We need a removable lid for the wiring trough on top of a switchgear section 559 mm wide. A fitter takes it off from above to lay control wires.

The trough is 500 mm from front to rear. The lid rests on two flat lips, each 22 mm wide, along the front and rear edges; between them it is unsupported. Each lip has one M4 thread at the middle of its length, 13 mm in from the trough's outer face. To the left, the next section's lid starts 0.5 mm beyond the section's edge.

Nothing stands on the lid. It is indoors and dry, about 2.4 m above the floor, and must not sag visibly or let a finger in (IP20). Plan for 120 a year.

With two screws and no load, a flat sheet is enough. It is laser-cut from DC01 and powder-coated, with no folds.

Sag sets the thickness. The free span between the lips is 500 − 2 × 22 = 456 mm. Under its own weight a 3 mm sheet sags 5wL⁴/384EI, about 0.3 mm. Sag grows with the inverse square of thickness, so 1 mm sheet would hang some 2.5 mm. At 3 mm the lid weighs 6.6 kg, which one person can lift off.

It measures 558 × 504 mm. The length leaves 1 mm to the next lid, and the width overhangs the trough by 2 mm at front and rear, enough to cover its edges. The two holes are 5 mm for M4 screws, so the lid can shift half a millimetre to line up with its neighbour.

CAD program (CadQuery, mm):

```python
"""Narrow trough lid."""

import cadquery as cq

NARROW = 559
PANEL_T = 3
TROUGH_D = 500


def lid_screws():
    return [(0, 13), (0, TROUGH_D - 13)]


width = NARROW

lid = (
    cq.Workplane("XY")
    .center(0, TROUGH_D / 2)
    .rect(width - 1, TROUGH_D + 4)
    .extrude(PANEL_T)
)
screw_holes = cq.Workplane("XY").pushPoints(lid_screws()).circle(5 / 2).extrude(PANEL_T)

result = lid.cut(screw_holes)
```
